Round the middle tray of a serving robot, a fixed ring closes the gap to the body and catches liquid that gets under the tray. Measured from the tray's axis and the top of the frame below, y forward, the ring is held by M4 screws at radius 118, at 60, 180 and 300 degrees from front, and meets the head's covers at radius 201, z = 13. Three load cells inside it carry a weighing plate of 132 mm radius, underside at z = 14; the tray's floor, 178 mm in radius, lies at z = 17, its wall flares to 199 mm near z = 36, and neither may touch the ring.

A drain tube waits in a 12 mm hole at (−19, −137), with a lip 14.5 mm across and 1 mm high on the frame and a bore for a 9 mm spout. A silicone edge seal, made for a 2 mm rim, grips the top 4 mm of the ring's inner rim, and its soft lip leans against the underside of the weighing plate. Almost no tray load reaches the ring, and 3,000 are used a year.

The ring must guide liquid inward and stay clear of everything that is weighed. Its section starts at the outer seam, rises to a crest at z = 24, then falls under the tray to a ledge that starts at z = 14, 3 mm below the tray's floor. From there it drops to a gutter. On a level ledge, from radius 180 to 147, liquid would stand instead of running inward, so the ledge's inner edge lies 1.2 mm lower, at z = 12.8, for a fall of 2 degrees.

A rim at 129.3 mm radius closes the gutter on the inside, 5 mm below the weighing plate, so drips from the plate's edge fall outside it. The seal on the rim closes those 5 mm. Up to the rim's top the gutter holds about 13,600 mm² × 6.5 mm = 0.09 litre; a spout drains it into the tube. A recess round the spout holds the tube's lip down on the frame.

Three lugs inside the rim take the screws, where the weighing plate hides them. The whole section opens up and down, so a simple mould makes it in PC-ABS with 2.5 mm walls.

The part in CadQuery (millimetres):

```python
"""Tray ring; z = 0 is the floor under the robot, and the top of the frame (the deck, in this code) lies at MIDDLE_Z = 766."""

import math
import cadquery as cq

WALL = 3  # large shells
THIN = 2.5  # small covers and trays
GAP = 0.25  # each cover stands this far back from a seam
HEAD_R, HEAD_Z = 201, 779  # seam under the tray ring
RING_R, RING_H = 195, 24  # crest of the white rings round the trays, above their decks
TRAY_FLOOR_R = 178
MIDDLE_Z = 766
CELL = (12.7, 80, 14)
SCALE_T = 3
TRAY_LIFT = CELL[2] + SCALE_T
FLANGE_IN, FLANGE_OUT = 128, 146  # the rings' flange on their decks
RIM_R, RIM_T, RIM_H, LUG_R, LUG_W = 129.3, 2, 9, 118, 14  # a rim under each weighing plate keeps spills out; the rings are screwed down by lugs inside it
SPOUT_R, SPOUT_ANGLE, SPOUT_DIP = 138, 188, 6  # outlet of the gutter, and how far it reaches below the deck's top
TUBE_LIP = (14.5, 1)
HOSE = (12, 9)
TAB_DRAFT = 0.55
SCREW_HOLE = 4.5  # clearance hole


def slope(degrees):
    return math.tan(math.radians(degrees))


def polar(radius, degrees):
    """A place in plan: the angle runs from the front toward the right."""
    return radius * math.sin(math.radians(degrees)), radius * math.cos(math.radians(degrees))


MIDDLE_SPOUT = polar(SPOUT_R, SPOUT_ANGLE)
UP = (0, 0, 1)
DOWN = (0, 0, -1)


def rod(at, way, d, length, draft):
    """A round bar from a point along a direction; it widens on its way."""
    return cq.Solid.makeCone(d / 2, d / 2 + length * slope(draft), length, cq.Vector(*at), cq.Vector(*way))


def turned(outline, radii=()):
    """An outline in radius and z, revolved."""
    section = cq.Sketch().polygon([*outline, outline[0]])
    for (r, z), radius in zip(outline, radii):
        if radius:
            section = section.vertices(cq.selectors.NearestToPointSelector((r, z, 0))).fillet(radius).reset()
    return cq.Workplane("XZ").placeSketch(section).revolve(360, (0, 0, 0), (0, 1, 0))


def set_in(line, inset):
    """A line of straight runs, moved to its left by the inset."""
    runs = []
    for a, b in zip(line, line[1:]):
        run = (cq.Vector(*b) - cq.Vector(*a)).normalized()
        runs.append(cq.Vector(-run.y, run.x))
    moved = [cq.Vector(*p) + (a + b) * (inset / (1 + a.dot(b))) for p, a, b in zip(line, [runs[0], *runs], [*runs, runs[-1]])]
    return [(p.x, p.y) for p in moved]


def ring_line(rim_r, rim_z, deck_z):
    """The section of a ring round a tray, from its outer seam over the crest and the ledge down to its floor; the ledge falls inward by 2 degrees."""
    crest, ledge = deck_z + RING_H, deck_z + TRAY_LIFT - 3
    return [(rim_r, rim_z), (RING_R + 1, crest), (RING_R - 4, crest), (TRAY_FLOOR_R + 2, ledge), (FLANGE_OUT + 1, ledge - 1.2), (FLANGE_OUT, deck_z + THIN), (0, deck_z + THIN)]


def foot(line, z):
    """The place at height z on the first run of a line."""
    (r0, z0), (r1, z1) = line[:2]
    return r0 + (r1 - r0) * (z - z0) / (z1 - z0), z


def ring_skin(rim_r, rim_z, deck_z):
    outer = ring_line(rim_r, rim_z, deck_z)
    inner = set_in(outer, THIN)
    seam = rim_z + GAP
    outline = [foot(outer, seam), *outer[1:], *reversed(inner[1:]), foot(inner, seam)]
    outer_radii = [3, 3, 5, 3.5, 1]
    inner_radii = [3 - THIN, 3 - THIN, 5 + THIN, 3.5 - THIN, 1 + THIN]
    return turned(outline, [0, *outer_radii, 0, 0, *reversed(inner_radii), 0])


def splash_rim(deck_z):
    """It stands under the edge of a weighing plate, which sheds spills outside it."""
    inner, outer, top = RIM_R - RIM_T / 2, RIM_R + RIM_T / 2, deck_z + RIM_H
    return turned([(inner, deck_z + 1), (outer, deck_z + 1), (outer - 0.2, top), (inner + 0.2, top)])


def spout(at, tip_z, floor_z):
    """The outlet under a gutter's floor, and its bore."""
    return rod((*at, tip_z), UP, HOSE[1], floor_z - tip_z - 1, TAB_DRAFT), rod((*at, floor_z), DOWN, HOSE[1] - 2.6, floor_z - tip_z, TAB_DRAFT)


def scale_opening(deck_z):
    """The opening for the load cells, which leaves three lugs with their screw holes."""
    deck = cq.Workplane("XY", origin=(0, 0, deck_z))
    lugs = (
        deck.polarArray(1.5 * LUG_R, 30, 360, 3)
        .slot2D(LUG_R + LUG_W, LUG_W)
        .polarArray(LUG_R, 30, 360, 3)
        .circle(SCREW_HOLE / 2)
        .extrude(WALL)
    )
    return cq.Workplane("XY", origin=(0, 0, deck_z)).circle(FLANGE_IN).extrude(WALL).cut(lugs)


def ring(rim_r, rim_z, deck_z, drain):
    """It falls inward to a gutter, whose spout enters a drain tube and holds that tube's lip down on the deck."""
    outlet, bore = spout(drain, deck_z - SPOUT_DIP, deck_z + THIN)
    lip = rod((*drain, deck_z + TUBE_LIP[1]), DOWN, TUBE_LIP[0] + 0.3, TUBE_LIP[1] + 1, 3)
    return (
        ring_skin(rim_r, rim_z, deck_z)
        .cut(scale_opening(deck_z))
        .cut(cq.Workplane(obj=lip))
        .union(splash_rim(deck_z))
        .union(cq.Workplane(obj=outlet))
        .cut(cq.Workplane(obj=bore))
    )


result = ring(HEAD_R, HEAD_Z, MIDDLE_Z, MIDDLE_SPOUT)
```
